Each side of a robot cell's front has one of these posts, and a door hangs on it. Heights count from its lower end; the post is 1,445 mm high, to match the guard. Two level rails, 40 mm square with an M8 thread in each end, meet its inner side at 20 and 1,425 mm. Two hinges are fixed to its front by M5 screws at 102.5, 132.5, 1,312.5 and 1,342.5 mm. Behind it stands the side panel's post, which has an M6 thread at 722.5 mm to tie the corner together. The door weighs about 17 kg, with its centre 309 mm from the hinge pins. Nothing may stand proud of the outer side. The build rate calls for 120 a year.

The door's weight asks little: 17 × 9.81 × 0.309 / 1.21 gives about 43 N of pull at the upper hinge. Stock 40 mm slotted profile in 6063-T6 matches the rails and needs only sawing, drilling and tapping.

At each end a 14 mm counterbore, 12 mm deep, passes the slot and reaches the solid core. The M8 screw's head bears there, below the outer surface, and draws the rail on through a 9 mm hole.

The hinge screws are threaded into the core, not into loose slot nuts, so the hinges cannot slide down. The core is 20 mm thick with a 6.8 mm bore in its middle, which leaves 6.6 mm of M5 thread on each side of it.

At mid-height a 12 mm counterbore, 10.5 mm deep, and a 7.4 mm hole take the corner's M6 screw from the front. Its head also rests on the core, so tightening cannot bend the slot's lips.

CAD program (build123d, mm):

```python
"""Front upright."""

import math
from collections import namedtuple
from functools import cache
from build123d import *

STAND_H = 2055
SINK = 0.6
PROFILE, PROFILE_R, PROFILE_BORE = 40, 3, 6.8
SLOT_W, SLOT_LIP, SLOT_ROOM, SLOT_DEPTH, SLOT_FLOOR = 6.5, 3, 18, 10, 9
GUARD_LOW = 610
JOINT_SINK, CORE_SINK, CORE_HOLE = 12, 10.5, 7.4
HINGE_Z = 605
HINGE_PITCH = 30
PITCH = {3: 0.5, 4: 0.7, 5: 0.8, 6: 1, 8: 1.25, 10: 1.5, 12: 1.75, 16: 2}
sin, cos, tan = (lambda a, f=f: f(math.radians(a)) for f in (math.sin, math.cos, math.tan))
X, Y, Z = Vector(1, 0, 0), Vector(0, 1, 0), Vector(0, 0, 1)
GUARD_H = STAND_H - GUARD_LOW
Bore = namedtuple("Bore", "at out d depth kind pitch through")
BORES = []  # the holes of the piece in hand, for the shop's programs


def drill(spots, out, d, depth, kind="drill", through=True, pitch=0, turns=(0,)):
    """Holes from a face that looks along out, repeated at those turns about z; kind is drill, sunk, flat, pocket, bore, ream or tap."""
    bores = [Bore(Vector(swung(tuple(spot), a)), Vector(swung(tuple(out), a)), d, depth, kind, pitch, through) for a in turns for spot in spots]
    BORES.extend(bores)
    cutter = Solid.make_cylinder(d / 2, depth)
    if kind == "tap" and not through:
        cutter = cutter.fuse(Solid.make_cylinder(round(d - pitch, 1) / 2, depth + 3 * pitch))
    if kind == "ream" and not through:
        cutter = cutter.fuse(Solid.make_cylinder(d / 2 - 0.1, depth + 2))
    if kind in ("drill", "sunk") and not through:
        cutter = cutter.fuse(Solid.make_cone(d / 2, 0, d / 2 / tan(59), Plane.XY.offset(depth)))
    if kind == "sunk":
        cutter = cutter.fuse(Solid.make_cone(d / 2 + SINK, d / 2, SINK))
    with Locations(*[Plane(b.at, z_dir=-b.out).location for b in bores]):
        add(cutter, clean=False, mode=Mode.SUBTRACT)


def tap(spots, out, d, depth, through=False, pitch=None, turns=(0,)):
    drill(spots, out, d, depth, "tap", through, pitch or PITCH[d], turns)


def counterbore(spots, out, d, depth, turns=(0,)):
    drill(spots, out, d, depth, "flat", False, turns=turns)


def clearance(screw):
    return {3: 3.4, 4: 4.5, 5: 5.5, 6: 6.6, 8: 9, 10: 11, 16: 17.5}[screw]


def outline(points, radii, z=0):
    """A polygon with round corners, at height z."""
    arcs = []
    for k, r in enumerate(radii):
        a, b, c = (Vector(*points[j % len(points)], z) for j in (k - 1, k, k + 1))
        u, v = (a - b).normalized(), (c - b).normalized()
        half = u.get_angle(v) / 2
        arcs.append((b + u * (r / tan(half)), b + (u + v).normalized() * (r / sin(half) - r), b + v * (r / tan(half))))
    edges = []
    for r, arc, after in zip(radii, arcs, arcs[1:] + arcs[:1]):
        if r:
            edges.append(Edge.make_three_point_arc(*arc))
        edges.append(Edge.make_line(arc[2], after[0]))
    return Wire(edges)


def swung(point, angle):
    return (point[0] * cos(angle) - point[1] * sin(angle), point[0] * sin(angle) + point[1] * cos(angle), *point[2:])


def profile_outline():
    top, flank = PROFILE / 2, (SLOT_ROOM - SLOT_FLOOR) / 2
    half = [(SLOT_W / 2, top), (SLOT_W / 2, top - SLOT_LIP), (SLOT_ROOM / 2, top - SLOT_LIP), (SLOT_ROOM / 2, top - SLOT_DEPTH + flank), (SLOT_FLOOR / 2, top - SLOT_DEPTH)]
    side = [(top, top), *half, *[(-x, y) for x, y in half[::-1]]]
    return outline([swung(p, a) for a in (0, 90, 180, 270) for p in side], [PROFILE_R, *[0] * 10] * 4)


@cache
def profile(length):
    """Guard profile along z, centred; -y is the outside of the guard."""
    with BuildPart() as piece:
        with BuildSketch():
            add(Face(profile_outline()))
            Circle(PROFILE_BORE / 2, mode=Mode.SUBTRACT)
        extrude(amount=length / 2, both=True)
    return piece.part


@cache
def upright(length):
    """Its ends are drilled from +x for the screws that draw the rails on."""
    with BuildPart() as piece:
        add(profile(length))
        spots = [(PROFILE / 2, 0, s * (length - PROFILE) / 2) for s in (-1, 1)]
        counterbore(spots, X, 14, JOINT_SINK)
        drill(spots, X, clearance(8), PROFILE)
    return piece.part


def sink_core(heights, out):
    """Holes across the profile; the screws' heads pass the slot's lips and bear on the core."""
    spots = [out * (PROFILE / 2) + Z * z for z in heights]
    counterbore(spots, out, 12, CORE_SINK)
    drill(spots, out, CORE_HOLE, PROFILE)


def tap_core(heights, out, d):
    """Threads across the profile's core, from the floor of the slot that looks along out."""
    tap([out * (PROFILE / 2 - SLOT_DEPTH) + Z * z for z in heights], out, d, PROFILE - 2 * SLOT_DEPTH, True)


HINGE_HOLES = [s * HINGE_Z + k * HINGE_PITCH / 2 for s in (-1, 1) for k in (-1, 1)]

with BuildPart() as piece:
    add(upright(GUARD_H))
    tap_core(HINGE_HOLES, -Y, 5)
    sink_core([0], -Y)

result = piece.part
```
